Each end of a 40 mm air cylinder needs a soft stop for its piston, 6,000 pieces a year in all. One design should serve both ends.

At the bottom it is glued into a round recess, 32.1 mm across and 1 mm deep, with a 22 mm hollow at its centre. At the top it is glued round a collar 21.9 mm across and 1 mm high. In both places the piston must stop 1 mm short of the metal. The piston's flat end is 36 mm across.

Air enters at the rim of the chamber, outside the stop, and must reach the middle of a piston that is lying on it. Air pressure can hold the piston against the stop with 1,257 N. The air is filtered, without oil; the cylinder's own grease is present. Temperature 5 to 60 °C.

A flat ring fits both the recess and the collar, so it can be cut from nitrile strip on a steel-rule die, without a rubber mould. Nitrile stands the grease.

The ring is 32 mm outside and 22 mm inside. At 2 mm thick it stands 1 mm above either metal stop. If it is squeezed by that millimetre, metal takes the rest of the load.

A 4 mm slot cuts through one side. Without it, air from the rim would push only on the piston's area outside 32 mm, about 450 mm². Through the slot it also fills the middle, and at the bottom end the working area rises to about 850 mm², so the piston starts at a lower pressure.

About 404 mm² of rubber remains. At 1,257 N it carries 3.1 MPa; how far it yields, and how it lasts under impact, must be tested.

The model, in CadQuery:

```python
"""Bumper."""

import cadquery as cq

BUMPER_D, BUMPER_BORE, BUMPER_T = 32, 22, 2
BUMPER_VENT = 4  # lets the air in under a piston that lies on the bumper

bumper = (
    cq.Workplane("XY")
    .circle(BUMPER_D / 2)
    .circle(BUMPER_BORE / 2)
    .extrude(BUMPER_T)
    .cut(
        cq.Workplane("XY")
        .box(BUMPER_VENT, BUMPER_D, BUMPER_T, centered=(True, True, False))
        .translate((0, -BUMPER_D / 2, 0))
    )
)

result = bumper
```
